This is the lower shell of a folding quadcopter. Origin at floor level mid-body, z up, nose to -y, mm.

- Upper shell: meets it at z 39.5. Six 1.7 screws from below: (±34.2, -41.1), (±34.2, 51.3) by the hinges, and (±22.3, -12.6).
- Arms: hinges at (±44.5, -47.3) and (±44.5, 57.5), undersides at z 33 and 36. They fold 121°, ending parallel to y, front and rear facing. Each has a 4.4 bore, from 2.9 below its underside to 1.1 above. A landing puts 80 N sideways on each. Three 1 mm motor wires come through each hinge.
- Hinge springs: 5.6 eyes round the hinge screws, and slots for 2.8 pegs 7.3 further in.
- Battery: 27.8 x 14.2 at y -19.5, widening 0.5° a side, centred at z 29.1, leaves by the tail. Its cap closes the tail from y 62.7. A barb 11.6 wide latches it in the floor at y 47.3; its half-round grip, radius 10.6, is centred at y 63.2. Inlet screws (±7.8, -22.5), z 28.6.
- Main board: underside z 40.5, grommets at (±11.5, -27.5) and (±11.5, 47).
- Camera gimbal: under z 27.2, screws (±15.8, -45). Its leads' plugs, up to 6 x 2.8, come up through the floor.
- Belly cover: under z 20, screws (±14.2, -32). It carries the video module, whose two sockets, 6 x 2.9, stand up at (±3.7, -32.6) and are plugged from above.
- Nose: from y -58, screws (±7.5, -53), z 32.8.

200,000 a year.

So many seats at fixed heights, 200,000 times a year, call for one injection moulding. I choose ABS with 1.1 mm walls. Everything draws along z except the battery tunnel, which a single long slide forms from the tail. The battery's taper gives that slide its draft.

Each arm turns on a hollow pivot 4.2 mm across, moulded into the lower cheek of its fork. With 80 N acting 1.9 mm above the root, 152 N mm on a section of 7.0 mm³ gives 22 MPa in the pivot alone, where ABS yields at about 42; the landing is still to be tested. The cheek's floor under the pivot bends too, and a plain 1.1 mm would be too weak: taken to its middle the moment is 196 N mm, and on a plate held 6.4 mm from the axis that gives 2.3 x 196 / (6.4 x 1.1²), about 58 MPa. So the floor of each lower cheek is 1.8 mm thick: the moment grows to 224 N mm, but 2.3 x 224 / (6.4 x 1.8²) is about 25 MPa. The added 0.7 mm is on the outside, where it takes no room from the arm and its spring. The ends of the fork's slot stop the arm.

The closing screws run up through tubes 5.6 mm across. The four at the hinges also take the springs' eyes, and a peg beside each of them keys the spring. The two tall board posts at the front are cored from below, so that they don't sink. The frame round the tunnel's mouth, if solid from y 59.5, would be 3.2 mm thick, nearly three times the walls, and would sink at the sides of the tail; so it is hollowed from inside to 1.1 mm at the top and 1.3 mm at the foot, and the tunnel's sides run on to meet it. In its two lower corners, below about z 23.5, the tunnel's side and the outer wall still run together, up to 2.7 mm thick, as there is no room for steel between them; a small sink may show there. Six ribs stand 1.6 mm above the seam and line up the long walls. A small fork beside each hinge screw holds the motor's wires while the body is closed.

CAD program (CadQuery, mm):

```python
"""Lower body."""

import math
import cadquery as cq

WALL = 1.1
DRAFT = 1
SMALL_PILOT = 1.1
SMALL_CLEAR = 1.6
SMALL_BOSS = 3.2
LARGE_CLEAR = 1.9
LARGE_BOSS = 3.6
LARGE_SINK = 3.6
TUBE, TUBE_SOCKET, TUBE_FLOOR = 5.6, 1.4, 1.2  # screw tubes of the lower body
PILOT_DEPTH = 4.5
RUN = 0.2  # play of moulded pivots, pegs and seats
LEAD_IN, SMALL_LEAD_IN = 0.5, 0.3  # chamfers
SEAM, BELLY, NOSE_FLOOR, NOSE_SEAM, NOSE_STEP = 39.5, 20, 27.2, -58, -39.5
PLAN = [(15.5, 68, True), (18.3, 62.5), (20.2, 57), (21.2, 53.3, True), (26.3, 35.3, True), (24.6, 27), (23.6, 16), (23.6, 4), (24.3, -8.3, True),
        (27.4, -11.5, True), (28.6, -20), (29.2, -32), (29, -45), (27.7, -54.6), (25.2, -60.2), (20.5, -63.7), (12, -65.7), (0, -66.4)]
TUCK = [(SEAM, 0, 0), (33, 0.08, 0.25), (26, 0.33, 0.5), (BELLY, 0.7, 0.7)]  # lower body: z, share by which it draws in toward the keel, draft
KEEL, CHIN, CHIN_FROM = 17.5, 0.7, -55
WAIST_SCREWS = [(-22.3, -12.6), (22.3, -12.6)]
SEAM_TABS, TAB_RISE, TAB_T = [PLAN[6], PLAN[7], PLAN[10]], 1.6, 1  # line up the long walls
GILL = [(20.9, -36.4), (24, -35.6), (24, -34.3), (20.9, -34.8)]  # the vent behind the camera
PLUG_WAY, PLUG_WAY_AT, BELLY_WINDOW = (3.6, 7), (13.8, -50.5), (15.4, 5)  # pass JST SH plugs of up to 6 x 2.8
NOSE_LUGS = [(-7.5, -53), (7.5, -53)]
LUG_Z = 32.8
HINGE_X, FRONT_Y, REAR_Y, FRONT_Z, REAR_Z, SWEEP, FOLD = 44.5, -47.3, 57.5, 33, 36, 31, 121
ARMS = {"front right": (HINGE_X, FRONT_Y, FRONT_Z, -SWEEP, 1), "rear left": (-HINGE_X, REAR_Y, REAR_Z, 180 - SWEEP, 1),
        "front left": (-HINGE_X, FRONT_Y, FRONT_Z, 180 + SWEEP, -1), "rear right": (HINGE_X, REAR_Y, REAR_Z, SWEEP, -1)}
STUB_ROOT, STUB_TIP, STUB_ROOT_W, STUB_TIP_W, STUB_CORNER, STUB_DRAFT = -33, 7.5, 11, 7.6, 5, 4
CHEEK_DOWN, CHEEK_PLAY, STUB_SCREW, TUBE_RISE = 4, 0.25, -12, 3.1
PIVOT_FLOOR = 1.8  # floor of the lower cheeks, which holds the pivots in a landing; what it has over WALL lies outside
HEEL = -4.3
ARM_PLAN = [(HEEL, -7.9), (31, -4.4), (31, 4.4), (HEEL, 5.6)]
PIVOT_D = 4.2
PIVOT_TOP = 0.9
BUTTRESS, BUTTRESS_L = 6, 7  # the open stop: how near it comes to the stub's middle, and its length
CLIP_H = 2.6
CLIP_PEG = STUB_SCREW - 7.3
CLIP_PEG_D = 2.8
WIRE_D = 1
WIRE_PITCH, WIRE_STACK, WIRE_FORK = WIRE_D + 0.05, 3.8, (-18, -4.9)  # through the hinge they lie one above the other
TILT_Y = -51
HANGER = (15.8, -6)
BELLY_FEET = [(-14.2, -32), (14.2, -32)]
VIDEO_SOCKET_AT = (3.7, -32.6)
BATTERY_Z, BATTERY_NOSE, BATTERY_W, BATTERY_H, BATTERY_TAPER, BAY_PLAY = 29.1, -19.5, 27.8, 14.2, 0.5, 0.2
BAY_MOUTH = 62.7
BAY_END = -13
BAY_LINTEL = 37.5
GRIP_Y = 63.2
GRIP_R = 10.6
TONGUE_W = 11.6
BARB_Y = 47.3
LATCH_PLAY = 0.3
INLET_SCREWS = [(-7.8, -22.5), (7.8, -22.5)]
INLET_Z = 28.6
BOARD_Z = 40.5
BOARD_T = 1
MOUNTS = [(x, y) for y in (-27.5, 47) for x in (-11.5, 11.5)]
GROMMET_BORE = 3
GROMMET_LIP = 1.5
POST_CORE = (2.6, 36)  # width and top of the hollow in the two tall posts


def slope(degrees):
    return math.tan(math.radians(degrees))


def together(shapes):
    """Several shapes on one workplane, to be joined or cut in one go."""
    return cq.Workplane().newObject(shapes)


def post(d, root, end, draft=DRAFT, at=(0, 0)):
    """A round boss or core pin along z, d across at its free end."""
    length = abs(end - root)
    foot, way = (at[0], at[1], root), (0, 0, 1 if end > root else -1)
    if draft:
        return cq.Solid.makeCone(d / 2 + length * slope(draft), d / 2, length, foot, way)
    return cq.Solid.makeCylinder(d / 2, length, foot, way)


def lead_in(d, mouth, way, size=LEAD_IN, at=(0, 0)):
    """The chamfer at the mouth of a bore that runs up (way 1) or down the z axis."""
    return post(d - 0.2, mouth - way * 0.1, mouth + way * (size + 0.1), 45, at)


def block(x0, x1, y0, y1, z0, z1):
    return cq.Solid.makeBox(x1 - x0, y1 - y0, z1 - z0, cq.Vector(x0, y0, z0))


def inset(points, by):
    """The corners of a polygon whose sides have all moved inward."""
    ring = [cq.Vector(p[0], p[1], 0) for p in points]
    turn = math.copysign(1, sum(a.cross(b).z for a, b in zip(ring, ring[1:] + ring[:1])))
    moved = []
    for before, here, after in zip(ring[-1:] + ring, ring, ring[1:] + ring[:1]):
        m, n = (cq.Vector(0, 0, turn).cross(side).normalized() for side in (here - before, after - here))
        moved.append((here + (m + n) * (by / (1 + m.dot(n)))).toTuple()[:2])
    return moved


def polygon(points, z):
    return cq.Wire.makePolygon([cq.Vector(x, y, z) for x, y in points], close=True)


def wedge(points, root, end, draft=DRAFT):
    """A polygon drawn along z; it is true at root and narrows toward end."""
    return cq.Solid.makeLoft([polygon(points, root), polygon(inset(points, abs(end - root) * slope(draft)), end)], True)


def corners(x0, x1, y0, y1):
    return [(x0, y0), (x1, y0), (x1, y1), (x0, y1)]


def outline(half, z, by=0, tuck=0):
    """A symmetric outline of lines and curves from its right half, drawn in by a margin and tucked toward the keel."""
    ring = half + [(-p[0], *p[1:]) for p in half[::-1] if p[0]]
    first = next(k for k, p in enumerate(ring) if p[2:])
    ring = ring[first:] + ring[:first]
    tucked = [(p[0] - math.copysign(tuck * max(abs(p[0]) - KEEL, 0), p[0]), p[1] + tuck * CHIN * max(CHIN_FROM - p[1], 0)) for p in ring]
    points = [cq.Vector(x, y, z) for x, y in inset(tucked, by)]
    ends, edges = [k for k, p in enumerate(ring) if p[2:]] + [len(ring)], []
    for a, b in zip(ends, ends[1:]):
        run, true = (points + points[:1])[a:b + 1], (ring + ring[:1])[a:b + 1]
        along = [sum(math.dist(p[:2], q[:2]) for p, q in zip(true[:k], true[1:])) for k in range(len(true))]
        edges.append(cq.Edge.makeSpline(run, parameters=along) if len(run) > 2 else cq.Edge.makeLine(*run))
    return cq.Wire.assembleEdges(edges)


def lower_hull(wall):
    under_nose = [(-72, NOSE_FLOOR + 1.6), (NOSE_SEAM, NOSE_FLOOR), (NOSE_STEP, NOSE_FLOOR), (NOSE_STEP + 1.8, BELLY - 2), (-72, BELLY - 2)]
    hull = cq.Workplane(cq.Solid.makeLoft([outline(PLAN, z, draft + wall * (1 + tuck / 4), tuck) for z, tuck, draft in TUCK]))
    hull = hull.cut(cq.Workplane("YZ").polyline(inset(under_nose, -wall)).close().extrude(40, both=True))
    if wall:
        hull = hull.cut(block(-60, 60, -80, 80, BELLY - 5, BELLY + wall))
    return hull.val()


MID_HULL = lower_hull(WALL / 2)  # ends ribs and tubes inside the wall


def behind_nose():
    """Everything behind the seam of the nose, below the main seam."""
    return wedge(corners(-90, 90, NOSE_SEAM, 90), SEAM, SEAM - 25)


def at_stub(arm):
    x, y, z, angle, hand = ARMS[arm]
    return cq.Location((x, y, 0), (0, 0, 1), angle)


def spot(location, x, y):
    """Where a point of a placed plan comes to lie."""
    return (location * cq.Location((x, y, 0))).toTuple()[0][:2]


def handed(points, hand):
    return [(x, y * hand) for x, y in points][::hand]


def stub(arm, wall):
    """The lower cheek of an arm's fork."""
    face = ARMS[arm][2] - CHEEK_DOWN - (0 if wall else PIVOT_FLOOR - WALL) + wall
    plan = [(STUB_ROOT, -STUB_ROOT_W), (STUB_TIP, -STUB_TIP_W), (STUB_TIP, STUB_TIP_W), (STUB_ROOT, STUB_ROOT_W)]
    sections = []
    for z in (SEAM, face):
        by = wall + (SEAM - z) * slope(STUB_DRAFT)
        section = polygon(inset(plan, by), z)
        sections.append(section.fillet2D(STUB_CORNER - by, [v for v in section.Vertices() if v.Center().x > 0]))
    cheek = cq.Workplane(cq.Solid.makeLoft(sections)).faces("<Z").edges("not <X").fillet(1.6 - wall)
    return cheek.val().moved(at_stub(arm))


def stub_room(arm):
    """The hollow of a cheek, less the buttress on which the open arm's heel stops"""
    z, hand = ARMS[arm][2], ARMS[arm][4]
    plan = handed([(HEEL - BUTTRESS_L, -9), (HEEL + 1, -9), (HEEL + 1, -BUTTRESS), (HEEL - 2, -BUTTRESS)], hand)
    buttress = wedge(plan, z - CHEEK_DOWN, SEAM + 1, 0.5)
    return stub(arm, WALL).cut(buttress.moved(at_stub(arm)))


def fork_slot(arm):
    """The slot in which an arm swings; its two ends are the arm's stops."""
    z, hand = ARMS[arm][2], ARMS[arm][4]
    folded = cq.Location((0, 0, 0), (0, 0, 1), FOLD)
    far, near = (spot(folded, *p) for p in ARM_PLAN[2:])

    def along(y):
        return near[0] + (far[0] - near[0]) * (y - near[1]) / (far[1] - near[1]), y

    plan = handed([(HEEL, -13), (13, -13), (13, 13), along(13), along(0), (HEEL, -4)], hand)
    return wedge(plan, z - CHEEK_PLAY, SEAM + 1, -DRAFT).moved(at_stub(arm))


def body_screws():
    """x, y and the top of the tube for each screw that closes the body."""
    in_stubs = [(*spot(at_stub(arm), STUB_SCREW, 0), ARMS[arm][2] + TUBE_RISE) for arm in ARMS]
    return in_stubs + [(x, y, SEAM) for x, y in WAIST_SCREWS]


def both_sides(points):
    return [(side * x, *rest) for x, *rest in points for side in (-1, 1)]


def pack_size(y):
    """Half the width and half the height of the battery, which tapers with its bay."""
    grown = (y - BATTERY_NOSE) * slope(BATTERY_TAPER)
    return BATTERY_W / 2 + grown, BATTERY_H / 2 + grown


def bay(wall, start, end):
    """The battery tunnel, grown by a wall."""
    sections = []
    for y in (start, end):
        w, h = (half + BAY_PLAY + wall for half in pack_size(y))
        ring = [cq.Vector(x, y, z) for x, z in corners(-w, w, BATTERY_Z - h, BATTERY_Z + h)]
        sections.append(cq.Wire.makePolygon(ring, close=True))
    return cq.Solid.makeLoft(sections, True)


def tail_notch():
    """Where the battery's cap closes the tail."""
    profile = [(BAY_MOUTH, 15), (90, 15), (90, BAY_LINTEL + (90 - BAY_MOUTH) * slope(DRAFT)), (BAY_MOUTH, BAY_LINTEL)]
    return cq.Workplane("YZ").polyline(profile).close().extrude(24, both=True)


def gills():
    return [wedge([(side * x, y) for x, y in GILL], BELLY - 1, BELLY + 8) for side in (-1, 1)]


def wire_fork(arm):
    """Holds a motor's three wires clear of the screw and the seam while the body is closed"""
    z, hand = ARMS[arm][2], ARMS[arm][4]
    foot, top, half = z + WIRE_STACK - 1.5 * WIRE_PITCH, z + WIRE_STACK + 2.2 * WIRE_PITCH, WIRE_D / 2
    fork = wedge(corners(-1.1, 1.1, -half - WALL - 0.1, half + WALL + 0.1), z - CHEEK_DOWN - 4, top, 0.5)
    fork = fork.cut(wedge(corners(-2, 2, -half, half), foot, top, -0.5), wedge(corners(-2, 2, -half, half), top - LEAD_IN, top + 0.1, -45))
    placed = fork.moved(at_stub(arm) * cq.Location((WIRE_FORK[0], WIRE_FORK[1] * hand, 0)))
    return placed.intersect(MID_HULL.fuse(stub(arm, WALL / 2), block(-60, 60, -70, 70, z, 50)))


def seam_tab(x, y):
    """A rib on the lower wall that stands up inside the upper one"""
    side, face = math.copysign(1, x), abs(x) - WALL - 0.15
    rib = wedge(corners(side * (face - WALL), side * abs(x), y - TAB_T / 2, y + TAB_T / 2), SEAM + TAB_RISE, BELLY, -0.7)
    profile = [(0, SEAM), (face, SEAM), (face - 0.05, SEAM + TAB_RISE - LEAD_IN), (face - LEAD_IN, SEAM + TAB_RISE), (0, SEAM + TAB_RISE)]
    tab = cq.Workplane("XZ", origin=(0, y, 0)).polyline([(side * u, z) for u, z in profile]).close().extrude(1, both=True)
    return rib.intersect(MID_HULL.fuse(tab.val()))


def make_lower_body():
    floor, ledge = BELLY + WALL, BOARD_Z - GROMMET_LIP
    body = cq.Workplane(lower_hull(0)).union(together([stub(arm, 0) for arm in ARMS]))
    frame = wedge(corners(-30, 30, BAY_MOUTH - WALL, 75), BAY_LINTEL + 1.5, BELLY, -0.5)
    body = body.cut(together([lower_hull(WALL).cut(frame)]))  # leaves a frame round the tunnel's mouth
    body = body.cut(together([stub_room(arm) for arm in ARMS]))
    body = body.cut(together([fork_slot(arm) for arm in ARMS]))
    body = body.intersect(behind_nose())

    # battery tunnel
    sides = [(side * (pack_size(y)[0] + BAY_PLAY + WALL + 0.4), y) for side, y in ((-1, BAY_END), (1, BAY_END), (1, 62), (-1, 62))]  # they end inside the frame
    tunnel = wedge(sides, floor - WALL / 2, SEAM, 0.5).intersect(bay(WALL + 0.6, BAY_END - 1, 63).moved(cq.Location((0, 0, -0.5))))
    body = body.union(together([tunnel])).cut(bay(0, BAY_END - 1, 70)).cut(tail_notch())

    # room for the battery's grip, and the window for its barb
    body = body.cut(cq.Workplane(origin=(0, GRIP_Y, BELLY - 1)).circle(GRIP_R + 0.3).extrude(4))
    barb_end, barb_half = BARB_Y + LATCH_PLAY, TONGUE_W / 2 + 0.3
    body = body.cut(block(-barb_half, barb_half, barb_end - 3.2, barb_end, BELLY - 1, BELLY + 3))

    for arm, (x, y, z, _, _) in ARMS.items():  # pivots, and pegs that key the clips
        pivot = cq.Workplane(post(PIVOT_D - 0.05, z - CHEEK_DOWN + WALL / 2, z + PIVOT_TOP, 0.6, (x, y))).edges(">Z").chamfer(SMALL_LEAD_IN)
        pivot = pivot.cut(post(PIVOT_D - 2 * WALL, z + PIVOT_TOP + 1, z - CHEEK_DOWN, at=(x, y)))
        peg = post(CLIP_PEG_D, z - CHEEK_DOWN + WALL / 2, z - CHEEK_DOWN + WALL + CLIP_H - RUN, 0, spot(at_stub(arm), CLIP_PEG, 0))
        body = body.union(together([pivot.val(), peg]))

    body = body.union(together([wire_fork(arm) for arm in ARMS] + [seam_tab(x, y) for x, y in both_sides(SEAM_TABS)]))
    body = body.cut(together(gills()))

    for k, (x, y, top) in enumerate(body_screws()):
        at = (x, y)
        if k < len(ARMS):
            tube = post(TUBE, top - TUBE_RISE - CHEEK_DOWN + WALL / 2, top, 0.5, at)
        else:
            tube = post(TUBE, BELLY, top, 0.5, at).intersect(MID_HULL)
        body = body.union(together([tube])).cut(together([
            post(LARGE_SINK, BELLY - 1, top - TUBE_SOCKET - TUBE_FLOOR, 0.5, at),
            post(LARGE_CLEAR, top, top - 3, 0, at),
            post(LARGE_BOSS + 0.3, top + 1, top - TUBE_SOCKET, 0, at),
            lead_in(LARGE_BOSS + 0.3, top, -1, SMALL_LEAD_IN, at),
        ]))

    for at in MOUNTS:  # posts for the main board's grommets; the tall ones are cored from below
        tall = at[1] < BAY_END
        body = body.union(post(4.6, floor - WALL / 2 if tall else BAY_LINTEL, ledge, 0.5, at))
        body = body.union(post(GROMMET_BORE - 0.05, ledge - 0.5, ledge + 2 * GROMMET_LIP + BOARD_T, 0.5, at))
        body = body.cut(post(SMALL_PILOT - 0.05, 45, ledge - 0.5, 0.5, at))
        if tall:
            body = body.cut(post(POST_CORE[0], BELLY - 1, POST_CORE[1], 0.5, at))

    for places, root, top in ((INLET_SCREWS, floor, INLET_Z), (NOSE_LUGS, NOSE_FLOOR + WALL, LUG_Z)):
        body = body.union(together([post(SMALL_BOSS, root - WALL / 2, top, at=at) for at in places]))
        body = body.cut(together([post(SMALL_PILOT, top + 1, top - PILOT_DEPTH, 0, at) for at in places]))

    hangers = both_sides([(HANGER[0], TILT_Y - HANGER[1])])
    body = body.cut(together([post(SMALL_CLEAR, NOSE_FLOOR - 1, NOSE_FLOOR + WALL + 1, 0, at) for at in hangers]))

    # bosses for the belly cover
    body = body.union(together([post(SMALL_BOSS, BELLY + WALL / 2, BELLY + PILOT_DEPTH + WALL, 0.5, at) for at in BELLY_FEET]))
    body = body.cut(together([post(SMALL_PILOT, BELLY - 1, BELLY + PILOT_DEPTH, 0, at) for at in BELLY_FEET]))

    # ways for the gimbal's plugs, and a window round the video module's sockets
    body = body.cut(cq.Workplane(origin=(0, 0, NOSE_FLOOR)).pushPoints(both_sides([PLUG_WAY_AT])).box(*PLUG_WAY, 4))
    return body.cut(cq.Workplane(origin=(0, VIDEO_SOCKET_AT[1], BELLY)).box(*BELLY_WINDOW, 4))


result = make_lower_body()
```
